- Forms the top, front and underside of the operator's console at a cutting table's front right corner.
- Datum: mid-table at floor level, with x toward the front, y to the right as seen from the front, and z up.
- Behind it, a side cover ends at x = 1305, from z = 600 to 800. A deck strip ends at x = 1424.5, inboard of y = 978.
- A gantry leg needs a slot between y = 978 and 1082, up to x = 1360.
- Flat side sheets close it at y = 1097 and, ahead of x = 1556, at y = 862.
- Fixing threads, M5: below at x = 1400 and 1500, y = 1038, in faces at z = 603; under the top at x = 1440, y = 888.
- It carries a touch screen with a frame of 152 x 208 mm, a body of 122 x 184 mm and M4 threads at ±69 and ±80 mm, and two 22 mm buttons.
- A roller's bearing and the frame stand inside, inboard of y = 1020.
- The gantry's cable carrier rolls inside, on the underside at z = 603, between y = 1048 and 1094 and as far as x = 1416.
- Hands rest on it. 150 a year.

The operator leans here, so I use 3 mm DC01, cut by laser and bent as one strip round three sides. Side sheets are welded on afterwards and stiffen it.

The front stands at x = 1725. Its upper edge is rolled to 27 mm, where wrists rest, and the screen's frame ends just where that curve begins. Below z = 672 the front slopes back to the underside, which leaves room for knees.

The screen sits in a 124 x 186 mm opening centred at x = 1622, y = 992. The two 22.3 mm button holes lie behind it, at x = 1478.

The top's rear edge is stepped to leave the gantry's slot open and to meet the deck strip with a 0.5 mm gap. Inboard of y = 1026 the underside and the foot of the slope are cut away, so the console slides on over the frame and bearing. Its fixing holes are 6.6 mm for M5, which lets the fitter align the seams. Long cut edges are broken by 0.3 mm.

The step for the slot is cut in the top only, as no leg passes through the underside. Cut through both, it would leave a hole of 54.5 x 56 mm under the rolling cable carrier, and fingers could reach into it from below. So the underside runs back to x = 1305.5 over its whole width, from y = 1026 to 1097, and ends 0.5 mm from the side cover.

The model, in CadQuery:

```python
"""Right nose wrap."""

import math
import cadquery as cq

CLEAR = {3: 3.4, 4: 4.5, 5: 5.5, 6: 6.6, 8: 9, 10: 11, 12: 14}
LENGTH, WIDTH, TABLE_Z = 3450, 2200, 800
END_X, SIDE_Y = LENGTH / 2, WIDTH / 2
COVER_T = 3
EDGE_BREAK = 0.3  # on cut edges that a hand meets
HOUSING_Z, HOUSING_Y, DECK_Y = 600, 862, 848
SLOT_X, SLOT_Y = (-1555, 1360), (978, 1082)
BLUE_X, STRIP_END = 1305, 1425
NOSE_Z = 672
NOSE_X = 1565
NOSE_R = 27
NOSE_ARMS = (1400, 1500)
NOSE_POST = 1415
ARM_Y = 1038
POST_Y = 868
FLAT_T = 12
ANGLE_Y = POST_Y + FLAT_T / 2
NOSE_SCREW = (NOSE_POST + 25, ANGLE_Y + 14)
SCREEN_AT = (1622, 992)
CONSOLE_BUTTONS = [(1478, 950), (1478, 1012)]


def nose_wrap():
    """Top, front and underside of a front housing."""
    outer = SIDE_Y - COVER_T
    inner = HOUSING_Y - 9
    start = BLUE_X + 0.5
    slope = math.atan2(NOSE_Z - HOUSING_Z, END_X - NOSE_X)
    outside = [(start, HOUSING_Z), (NOSE_X, HOUSING_Z), (END_X, NOSE_Z), (END_X, TABLE_Z), (start, TABLE_Z)]
    inside = [
        (start, TABLE_Z - COVER_T),
        (END_X - COVER_T, TABLE_Z - COVER_T),
        (END_X - COVER_T, NOSE_Z + COVER_T * math.tan(math.pi / 4 - slope / 2)),
        (NOSE_X - COVER_T * math.tan(slope / 2), HOUSING_Z + COVER_T),
        (start, HOUSING_Z + COVER_T),
    ]
    sheet = (
        cq.Workplane("XZ", origin=(0, inner, 0))
        .polyline(outside + inside)
        .close()
        .extrude(-(outer - inner))
    )
    # inside of each bend first, so that the sheet never gets cut through
    bends = inside[1:4] + outside[1:4]
    radii = (NOSE_R - COVER_T, COVER_T, COVER_T, 2 * COVER_T, 2 * COVER_T, NOSE_R)
    for (x, z), r in zip(bends, radii):
        corner = cq.selectors.NearestToPointSelector((x, (inner + outer) / 2, z))
        sheet = sheet.edges(corner).fillet(r)

    inboard = [
        (END_X, DECK_Y),
        (END_X, HOUSING_Y),
        (NOSE_X - 10, HOUSING_Y),
        (NOSE_X - 10, DECK_Y + 1),
        (STRIP_END, DECK_Y + 1),
        (STRIP_END, SLOT_Y[0] + 0.5),
        (SLOT_X[1], SLOT_Y[0] + 0.5),
        (SLOT_X[1], SLOT_Y[1]),
        (BLUE_X, SLOT_Y[1]),
        (BLUE_X, DECK_Y),
    ]
    # spares the underside, on which the cable carrier rolls
    sheet = sheet.cut(
        cq.Workplane("XY", origin=(0, 0, HOUSING_Z + 2 * COVER_T)).polyline(inboard).close().extrude(TABLE_Z)
    )
    # open over the frame
    along_slope = cq.Plane(
        origin=(NOSE_X, 0, HOUSING_Z),
        xDir=(END_X - NOSE_X, 0, NOSE_Z - HOUSING_Z),
        normal=(0, -1, 0),
    )
    sheet = sheet.cut(cq.Workplane(along_slope).center(-140, 55).rect(320, 150).extrude(-(ARM_Y - 12)))

    sheet = sheet.cut(
        cq.Workplane("XY", origin=(0, 0, HOUSING_Z))
        .pushPoints([(x, ARM_Y) for x in NOSE_ARMS])
        .circle(CLEAR[6] / 2)
        .extrude(COVER_T)
    )
    return sheet.cut(
        cq.Workplane("XY", origin=(0, 0, TABLE_Z))
        .pushPoints([NOSE_SCREW])
        .circle(CLEAR[6] / 2)
        .extrude(-COVER_T)
    )


def is_cut_edge(edge):
    """Long straight edges, but for the lines where a bend begins or ends."""
    if edge.geomType() != "LINE" or edge.Length() <= 10:
        return False
    box = edge.BoundingBox()
    bend_line = box.ylen > 10 and box.ymax > SIDE_Y - COVER_T - 1 and box.xmin > NOSE_X - 10
    return not bend_line


top = cq.Workplane("XY", origin=(0, 0, TABLE_Z))
screen = top.center(*SCREEN_AT)

wrap = (
    nose_wrap()
    .cut(screen.rect(2 * 62, 2 * 93).extrude(-COVER_T).edges("|Z").fillet(2))
    .cut(screen.rarray(2 * 69, 2 * 80, 2, 2).circle(CLEAR[4] / 2).extrude(-COVER_T))
    .cut(top.pushPoints(CONSOLE_BUTTONS).circle(22.3 / 2).extrude(-COVER_T))
)

# both sides of the sheet, but for round holes and the short edges in reliefs
result = wrap.edges().filter(is_cut_edge).chamfer(EDGE_BREAK)
```
